The spool of a fishing reel sits on this shaft, which slides 15 mm to and fro through a turning pinion but must not turn itself. Measured forward from the seat of a click wheel, parts with double-D holes about 4.1 mm round and 3.1 mm across flats sit on the first 20 mm, with the spool's acetal sleeve (hole 3.93 mm round, 2.92 mm across flats) pressed on between 1.6 and 7.5 mm, and an M4 drag nut works between 20 and 26 mm; rearward, the pinion's 4.0 mm bore begins 0.5 mm behind the seat at the rear of the stroke and is 40 mm long, and a slider with a flat 1 mm off the axis takes an M2 screw 62.1 mm behind the seat. Line pulls sideways with 40 N, always 19 mm in front of the pinion's mouth, and twists the shaft with 840 N mm; we need 100,000 a year, safe in splashed fresh water.

Sliding, splashes and bending point to a hardenable stainless steel, 420. The shaft is turned from bar, threaded, milled, hardened and tempered, then ground where it slides. It is 3.95 mm thick, which leaves 0.05 mm in the pinion.

In front, two flats 3 mm apart key the washers and grip the spool's sleeve with 0.08 mm of press. They end in a shoulder that seats the click wheel, and they run on through the M4 thread, so the washers slide on over it and the sleeve can be pushed on. The flats make the weakest place in bending: with the spool rearmost, 40 N × 18.5 mm on 4.75 mm³ is about 156 MPa, easy for tempered 420.

The rear end is milled to a tang 2 mm thick, which lies on the slider's flat and passes the twist into it. A 2.1 mm cross hole takes the M2 screw. The whole shaft is 91.9 mm long, with small chamfers that lead it into pinion and drag nut.

The part in CadQuery (millimetres):

```python
"""Main shaft. x runs rearward along its axis; the click wheel's seat is at x = -46.5."""

from math import cos, radians, sqrt
import cadquery as cq

EDGE, LEAD_IN = 0.3, 0.5
PIN_POSE = 40
CRANK_Z = 7.5
CENTRES = 16.8
OSC_X = sqrt(CENTRES ** 2 - CRANK_Z ** 2)
THROW = 7.5
SLIDER_X = OSC_X + THROW * cos(radians(PIN_POSE))
SHAFT_D = 3.95
SHAFT_FLATS = 3
TANG = 2
TANG_HOLE = 2.1
SHAFT_TIP = -72.9
SHAFT_THREAD_END = -63.5
SHAFT_SHOULDER = -46.5
DRAG_THREAD = 4
SLIDER_SCREW = -5.2
TANG_X, SHAFT_END = SLIDER_X - 9, SLIDER_X - 1.8


def flats(x0, x1, width):
    """The waste on both sides of a pair of flats, from x0 to x1."""
    y = (width / 2 + 3) / 2
    return (
        cq.Workplane("YZ", origin=(x0, 0, 0))
        .pushPoints([(y, 0), (-y, 0)])
        .rect(3 - width / 2, 6)
        .extrude(x1 - x0)
    )


def make_main_shaft():
    r = SHAFT_D / 2
    shaft = (
        cq.Workplane("XY")
        .polyline([
            (SHAFT_TIP, 0),
            (SHAFT_TIP, DRAG_THREAD / 2 - LEAD_IN),
            (SHAFT_TIP + LEAD_IN, DRAG_THREAD / 2),
            (SHAFT_THREAD_END, DRAG_THREAD / 2),
            (SHAFT_THREAD_END, r),
            (SHAFT_END - EDGE, r),
            (SHAFT_END, r - EDGE),
            (SHAFT_END, 0),
        ])
        .close()
        .revolve(360, (0, 0, 0), (1, 0, 0))
    )
    shaft = shaft.cut(flats(SHAFT_TIP, SHAFT_SHOULDER, SHAFT_FLATS))
    shaft = shaft.cut(flats(TANG_X, SHAFT_END, TANG))
    hole = (
        cq.Workplane("XZ", origin=(SLIDER_X + SLIDER_SCREW, 0, 0))
        .circle(TANG_HOLE / 2)
        .extrude(3, both=True)
    )
    return shaft.cut(hole)


result = make_main_shaft()
```
